The base frame is the fixed foot of a floor-mounted welding robot. Heights are from the pedestal, which has four M16 anchors on a 260 mm square and 12 mm dowels at (75, 146) and (−75, −146) mm from the turning axis. At 165 mm it carries the turntable gear's fixed flange: 176 mm across, eight M10 threads on a 140 mm circle facing down, and an oil outlet 50 mm off the axis. Above that, parts up to 234 mm across revolve, and the column's underside sweeps at 242 mm. Beyond 134 mm from the axis the column hangs lower: its edge to 238 mm, and the lug that meets the stop to 214 mm. On a plane 140 mm behind the axis sit a connector box (four M6, 126 × 128 mm, centred at 132 mm) and a stop (two M8, 56 mm apart, at 224 mm). Thirteen cables, twelve of them from the box, loop below the gear and rise through its middle. From below come a 2 mm cover, 284 mm across (six M4 on a 268 mm circle), a cable clamp (two M6, 44 mm apart) and three M5 earth screws; the cable tube's 64 mm flange hangs 4 mm under the gear. An M8 earth bolt, four M10 eyebolts for lifting and, 127 mm off the axis, the feeler of the column's zero gauge also meet the frame. Peak loads are 900 N m of turning and 1,300 N m of tipping; 400 a year.

Gear above, cables below: that calls for a drum with a deck across it. I cast it in A356 in sand, because one core then forms the cable room and its window to the box.

The deck is 17 mm thick under the gear. Eight M10 screws from below, each on a washer 20 mm across and 2 mm thick that keeps the cast seat under 90 MPa, clamp it at about 19.5 kN each, so friction holds 8 × 19.5 kN × 70 mm × 0.15 = 1,640 N m against the 900 N m peak. Around the cable room the wall is about 19 mm, for the tipping moment. Round the revolving parts it thins to about 11 mm, and the rim stops at 240 mm, 2 mm under the column.

The foot is 324 mm square and 24 mm thick, which leaves metal round the anchors. Oil runs down a 12 mm well in the deck, then through an 8 mm cross hole to a plug outside, clear of the cables. Sole, deck, rim and rear pad are milled.

The model, in CadQuery:

```python
"""Base frame. The origin lies on the turning axis, A1, at the sole; x points forward, y to the left and z up."""

import math
import cadquery as cq

X, Y, Z = cq.Vector(1, 0, 0), cq.Vector(0, 1, 0), cq.Vector(0, 0, 1)

# Screws: place, spots, d, length, grip, pitch; heads bear on the place; the thread starts grip below
# Seats: place, steps of (diameter, depth), face, over; faced over a diameter, from that height
# Flats: place, width, height, over; a milled face, from that height


def at(x=0, y=0, z=0, way=Z, turn=0):
    """A place whose z points that way."""
    plane = cq.Plane(cq.Vector(x, y, z), Y if abs(way.x) > 0.9 else X, way)
    return cq.Location(plane) * cq.Location((0, 0, 0), (0, 0, 1), turn)


def polar(radius, angle):
    return radius * math.cos(math.radians(angle)), radius * math.sin(math.radians(angle))


def ring(pcd, count, start=0):
    return [polar(pcd / 2, start + 360 * k / count) for k in range(count)]


def grid(across, up):
    return [(i * across / 2, j * up / 2) for i, j in ((1, 1), (-1, 1), (-1, -1), (1, -1))]


MIDDLE = [(0, 0)]
PITCH = {3: 0.5, 4: 0.7, 5: 0.8, 6: 1, 8: 1.25, 10: 1.5, 12: 1.75, 16: 2, 20: 2.5}
CLEARANCE = {3: 3.4, 4: 4.5, 5: 5.5, 6: 6.6, 8: 9, 10: 11, 16: 17.5}
WASHERS = {4: (4.3, 9, 0.8), 5: (5.3, 10, 1), 6: (6.4, 12, 1.6), 8: (8.4, 16, 1.6), 10: (10.5, 20, 2)}
DRAFT = 1.5
STOCK = 3
LEAD_IN = 0.5
MILL_R = 11
MILLED_PLAY = 0.1
A1_GEAR_CARRIER = 176
PILOT_DEPTH = 3
CORD = 2
GLAND = (3, 1.5)
DRAIN_RING = 22
FOOT, FOOT_H, ANCHORS, ANCHOR_D, FOOT_PINS, FOOT_PIN_D = 324, 24, grid(260, 260), 18, [(75, 146), (-75, -146)], 12
BASE_H, DECK = 240, (148, 168)
DRUM = [(0, 0), (150, 0), (149, 28), (140, 52), (135, 84), (131.5, BASE_H + STOCK), (0, BASE_H + STOCK)]
BASE_WELL = [(0, DECK[1] + 2), (112, DECK[1] + 2), (119, 176), (121, BASE_H + STOCK), (0, BASE_H + STOCK)]
BASE_ROOM = [(0, -40), (124, -40), (124, 22), (119, 48), (116, 84), (115, 138), (106, DECK[0]), (90, DECK[0]), (84, DECK[0] - STOCK), (0, DECK[0] - STOCK)]
A1_Z = DECK[1] - PILOT_DEPTH
A1_CARRIER_GRIP = 19
BASE_TOP = (at(z=BASE_H), [], 300)
BASE_SOLE = (at(way=-Z), 360, 360, STOCK)
SOLE_COVER_D, SOLE_COVER_T, SOLE_DEPTH = 284, 2, 7  # closes the base from below; the loop of the cables lies on it
SOLE_SEAT = (at(way=-Z), [(SOLE_COVER_D + 1, SOLE_DEPTH)])
SOLE_SCREWS = (at(z=SOLE_DEPTH - SOLE_COVER_T, way=-Z), ring(268, 6, 30), 4, 10, SOLE_COVER_T)
BASE_DECK = (at(z=DECK[1]), [(A1_GEAR_CARRIER + MILLED_PLAY, PILOT_DEPTH), (64, 7), (48, 24)], 196, 2)
BASE_CEILING = (at(z=DECK[0], way=-Z), [], 184, STOCK)
ANCHOR_FACES = [(at(x, y, FOOT_H - 2), [], 38, 2) for x, y in ANCHORS]
DRAIN_Y, DRAIN_Z, DRAIN_WELL, DRAIN_PASSAGE = -50, 156.5, 12, 8  # A1's oil runs down a well in the deck, and through the deck to a plug outside
DRAIN_PLUG_Y = -131
A1_DRAIN_AT = at(0, DRAIN_PLUG_Y, DRAIN_Z, -Y)
A1_DRAIN = (A1_DRAIN_AT, MIDDLE, 14, 12, 0, 1.5)
DRAIN_SPOT = (A1_DRAIN_AT, [], 22)
DRAIN_SEAT = (at(0, DRAIN_Y, A1_Z), [(DRAIN_RING + 2 * CORD, GLAND[1])])
LIFTING_THREADS, LIFTING_D = grid(190, 292), 10  # for the eyebolts of the lifting tackle
PAD_X = -140
BOX_W = 150
BOX_H = 152
BOX_D = 66
BOX_Z = 132
BOX_R = 12
LID_T = 4
WINDOW, WINDOW_Z = (104, 76), 106
BOX_AT = at(PAD_X, 0, BOX_Z, -X, 180)  # x to the right seen from behind, y up
BASE_PAD = (BOX_AT * cq.Location((0, 20, 0)), 190, 200, 9)
BOX_SCREWS = (BOX_AT * at(z=BOX_D + LID_T), grid(BOX_W - 2 * BOX_R, BOX_H - 2 * BOX_R), 6, 80, BOX_D + LID_T)
EARTH_BOLT_AT = at(-129, 80.6, 46, Y)
EARTH_BOLT = (EARTH_BOLT_AT, MIDDLE, 8, 16, WASHERS[8][2])  # in the base, below the box
EARTH_SPOT = (EARTH_BOLT_AT * at(z=-WASHERS[8][2]), [], 18, 3)
STOP_BLOCK, STOP_Z = (22, 80, 22), 224
STOP_BLOCK_AT = at(PAD_X, 0, STOP_Z, -X)
STOP_BLOCK_SCREWS = (STOP_BLOCK_AT * at(z=13), [(-28, 0), (28, 0)], 8, 25, 13)
NOTCH = 1.5
CLAMP_H = 42
CLAMP_SPAN = 44
CLAMP_SINK = 13
CLAMP_GRIP = CLAMP_H - CLAMP_SINK
SLEEVE = (6.4, 10, 40)
BASE_CLAMP = at(*polar(66, 45), DECK[0] - SLEEVE[2], -Z, 45)
BASE_CLAMP_SCREWS = (BASE_CLAMP * at(z=CLAMP_GRIP), [(0, CLAMP_SPAN / 2), (0, -CLAMP_SPAN / 2)], 6, 80, CLAMP_GRIP + SLEEVE[2])
BASE_EARTH_SCREWS = [
    (at(x, y, DECK[0], -Z) * at(z=WASHERS[5][2]), MIDDLE, 5, 10, WASHERS[5][2]) for x, y in ((-84, 20), (-84, -20), (-61, 61))
]


def rounded(width, height, radius):
    """A rectangle with rounded corners."""
    return cq.Sketch().rect(width, height).vertices().fillet(radius)


def turned(profile):
    """Revolves an outline of (radius, z) about z."""
    return cq.Workplane("XZ").polyline(profile).close().revolve(360, (0, 0, 0), (0, 1, 0))


def drilled(place, spots, d, depth):
    return cq.Workplane(cq.Plane(place)).pushPoints(spots).circle(d / 2).extrude(-depth)


def tapped(place, spots, d, length, grip=0, pitch=None):
    """Blind tapped holes, with the drill's point."""
    pitch = pitch or PITCH[d]
    core, end = (d - pitch) / 2, -length - 1.5 * pitch
    floor = end - 2 * pitch
    hole = turned([(0, floor - 0.36 * core), (core, floor), (core, end), (d / 2, end), (d / 2, -grip), (0, -grip)]).val()
    return cq.Workplane().newObject([hole.moved(place * cq.Location((x, y, 0))) for x, y in spots])


def bored(place, steps, face=0, over=4):
    """A face and stepped bore, with a lead-in at the mouth."""
    points, z = [(0, over), (face / 2, over), (face / 2, 0)] if face else [(0, 0)], 0
    for d, depth in steps:
        points += [(d / 2, z)] if z else [(d / 2 + LEAD_IN, 0), (d / 2, -LEAD_IN)]
        z = -depth
        points.append((d / 2, z))
    return cq.Workplane(obj=turned([*points, (0, z)]).val().moved(place))


def milled(place, width, height, over):
    return cq.Workplane(cq.Plane(place)).placeSketch(rounded(width, height, MILL_R)).extrude(over)


skin = (
    cq.Workplane("XY", origin=(0, 0, -STOCK))
    .placeSketch(rounded(FOOT, FOOT, 32))
    .extrude(FOOT_H + STOCK, taper=DRAFT)
    .faces(">Z")
    .edges()
    .fillet(4)
    .union(turned(DRUM))
)
for width, top, rear in ((BOX_W + 12, BOX_Z + BOX_H / 2, PAD_X - 8), (STOP_BLOCK[1] + 12, STOP_Z + 12, PAD_X - 7.5)):
    pad = cq.Workplane("XY", origin=((rear - 90) / 2, 0, 0)).placeSketch(rounded(-90 - rear, width, 8)).extrude(top, taper=1.2)
    skin = skin.union(pad)
skin = skin.cut(turned(BASE_WELL))

window = cq.Workplane(cq.Plane(at(-80, 0, WINDOW_Z, -X))).placeSketch(rounded(*WINDOW, 14)).extrude(71)
core = turned(BASE_ROOM).union(window)

base = skin.cut(core).cut(milled(*BASE_SOLE)).cut(milled(*BASE_PAD))

for seat in (SOLE_SEAT, BASE_TOP, BASE_DECK, BASE_CEILING, DRAIN_SEAT, DRAIN_SPOT, EARTH_SPOT, *ANCHOR_FACES):
    base = base.cut(bored(*seat))

base = (
    base.cut(drilled(at(z=FOOT_H), ANCHORS, ANCHOR_D, FOOT_H))
    .cut(drilled(at(z=FOOT_H), FOOT_PINS, FOOT_PIN_D, FOOT_H))
    .cut(drilled(at(z=A1_Z), ring(140, 8, 22.5), CLEARANCE[10], A1_CARRIER_GRIP))
    .cut(drilled(at(0, DRAIN_Y, A1_Z), MIDDLE, DRAIN_WELL, A1_Z - DRAIN_Z))
    .cut(drilled(A1_DRAIN_AT, MIDDLE, DRAIN_PASSAGE, DRAIN_Y - DRAIN_PLUG_Y))
    .cut(drilled(at(z=FOOT_H), LIFTING_THREADS, LIFTING_D, FOOT_H))
)

for screws in (BOX_SCREWS, STOP_BLOCK_SCREWS, BASE_CLAMP_SCREWS, *BASE_EARTH_SCREWS, EARTH_BOLT, A1_DRAIN, SOLE_SCREWS):
    base = base.cut(tapped(*screws))

# The dimple that a gauge's feeler drops into at the axis' zero.
notch = turned([(0, -NOTCH), (NOTCH + 0.2, 0.2), (0, 0.2)]).translate((*polar(127, 215), BASE_H))
base = base.cut(notch)

result = base
```
